A servo case needs its underside closed, over a circuit board. Sizes are in mm from the centre of the base, z up.

- The case above has its rim at z 4.5. It is 40.7 x 20.4 outside and 38.3 x 18 inside, and this part must centre itself in it. Two of its ribs, 1.1 wide at x -13.4 and from y ±7.65 to ±8.75, reach on down to z 2.6 and hold the board from above.
- Four screws at (±17.8, ±7.6) clamp the case from below: shank 2, head 3.5 x 1.2, underside of the head at z 1.25. No head may stand below the base.
- The board's underside is at z 1.8. Solder tabs under it reach z 1.4 at x 10.3. The board is 0.8 thick and 17 wide from x -14.5 to 14.5, with a tongue 8.6 wide that runs on to x -17.7. The motor, 17 in diameter at x 10.3, stands on it from z 2.6 up.
- A foam pad, 12 x 11 and 1 thick, is stuck inside at x -8 and should press on the board.
- A rubber lead neck, 5.4 x 3, leaves at the negative x end, centred at z 3.7. It should be squeezed to 2.6.

Screw heads are the awkward neighbours. A closed round recess of 4.6 mm would leave less than 0.1 mm of wall beside it, so each recess is open at the corner, with flanks that slope by 20°. The heads end 0.05 mm inside the base. They bear on the screw bosses, which are solid for 3.25 mm up to the seam; only round these is the recess's roof 0.8 mm thick.

The floor is 1.1 mm. That leaves 0.3 mm under the solder tabs, and 0.7 mm for the pad, which is squeezed by 30% and steadies the board.

The inner halves of the screw bosses rise 1 mm above the seam and centre the cover in the case, with 0.05 mm of play on each side. Most of the lead's hole is a notch in the rim, so it draws with the core. The part is moulded in PA6-GF30 with 1.2 mm walls and 1° of draft on them. The screw bosses and their lips are drawn without any: before the tool is made they need 1° as well, which takes 0.06 mm off a face over their 3.45 mm of height.

The model, in CadQuery:

```python
"""Bottom cover."""

import math
import cadquery as cq

SIDES = (1, -1)
LENGTH = 40.5
WIDTH = 20.2
CORNER_R = 0.4
LOWER_SEAM = 4.5
STEP_DRAFT = 1
WALL, ROOM_CORNER_R, INSIDE_R, LIP_HEIGHT, LIP_PLAY = 1.2, 0.6, 0.4, 1, 0.05
SCREW_X, SCREW_Y = 17.8, 7.6
SCREW_HOLE = 2.2
SCREW_BOSS_R = 1.9
CORNERS = [(i * SCREW_X, j * SCREW_Y) for i in SIDES for j in SIDES]
FLOOR, SEAT_THICKNESS = 1.1, 0.8
BASE_EDGE_R, HEAD_SEAT, HEAD_RECESS_D, HEAD_RECESS_SLOPE = 0.8, 1.25, 4.6, 20
LEAD_Z = 3.7
RELIEF_NECK = (5.4, 3)
RELIEF_SQUEEZE = 0.4


def under(z):
    """A workplane at height z that faces down."""
    return cq.Workplane(cq.Plane((0, 0, z), (1, 0, 0), (0, 0, -1)))


def rounded_rect(width, height, radius):
    return cq.Sketch().rect(width, height).vertices().fillet(radius)


def corner_blocks(z, radius, reach, height, taper=0):
    """A boss round each case screw, run out to the walls by reach."""
    block = (
        cq.Workplane("XY", origin=(SCREW_X, SCREW_Y, z))
        .moveTo(-radius, reach)
        .lineTo(-radius, 0)
        .tangentArcPoint((0, -radius), relative=False)
        .lineTo(reach, -radius)
        .lineTo(reach, reach)
        .close()
        .extrude(height, taper=taper)
    )
    return block.mirror("XZ", union=True).mirror("YZ", union=True)


def lead_notch():
    """The hole for the strain relief's neck, which the lower seam divides."""
    return (
        cq.Workplane("YZ", origin=(-LENGTH / 2 - 1, 0, LEAD_Z))
        .placeSketch(rounded_rect(RELIEF_NECK[0], RELIEF_NECK[1] - RELIEF_SQUEEZE, INSIDE_R))
        .extrude(2 * WALL)
    )


cover = (
    under(LOWER_SEAM)
    .placeSketch(rounded_rect(LENGTH, WIDTH, CORNER_R))
    .extrude(LOWER_SEAM, taper=STEP_DRAFT)
)
for plane, size in (("XZ", LENGTH), ("YZ", WIDTH)):
    rounding = (
        cq.Sketch()
        .push([(0, LOWER_SEAM)])
        .rect(size, 2 * LOWER_SEAM)
        .reset()
        .vertices("<Y")
        .fillet(BASE_EDGE_R)
    )
    cover = cover.intersect(cq.Workplane(plane).placeSketch(rounding).extrude(LENGTH, both=True))

# Room for the board
room = (
    under(LOWER_SEAM)
    .placeSketch(rounded_rect(LENGTH - 2 * WALL, WIDTH - 2 * WALL, ROOM_CORNER_R))
    .extrude(LOWER_SEAM - FLOOR, taper=STEP_DRAFT)
    .faces("<Z")
    .edges()
    .fillet(INSIDE_R)
)
cover = cover.cut(room)

# Screw bosses; their inner halves rise as lips into the middle case
seat_top = HEAD_SEAT + SEAT_THICKNESS
cover = cover.union(
    corner_blocks(FLOOR, HEAD_RECESS_D / 2 + SEAT_THICKNESS, SCREW_BOSS_R - 0.2, seat_top - FLOOR)
).union(
    corner_blocks(seat_top, SCREW_BOSS_R + 0.1, SCREW_BOSS_R - 0.2, LOWER_SEAM - seat_top)
)
lips = (
    corner_blocks(LOWER_SEAM, SCREW_BOSS_R + 0.1, SCREW_BOSS_R, LIP_HEIGHT)
    .cut(corner_blocks(LOWER_SEAM, SCREW_HOLE / 2, 2 * SCREW_BOSS_R, LIP_HEIGHT))
    .intersect(
        cq.Workplane("XY", origin=(0, 0, LOWER_SEAM))
        .rect(LENGTH - 2 * WALL + 2 * LIP_PLAY, WIDTH - 2 * WALL + 2 * LIP_PLAY)
        .extrude(LIP_HEIGHT)
    )
    .faces(">Z")
    .edges()
    .chamfer(0.2)
)
cover = cover.union(lips)

# Open corners for the screw heads, with sloping flanks
flare = HEAD_SEAT * math.tan(math.radians(HEAD_RECESS_SLOPE))
cover = cover.cut(
    corner_blocks(0, HEAD_RECESS_D / 2 + flare, 2 * SCREW_BOSS_R, HEAD_SEAT, taper=HEAD_RECESS_SLOPE)
)
cover = cover.cut(
    cq.Workplane("XY").pushPoints(CORNERS).circle(SCREW_HOLE / 2).extrude(LOWER_SEAM)
)

cover = cover.cut(lead_notch())

result = cover
```
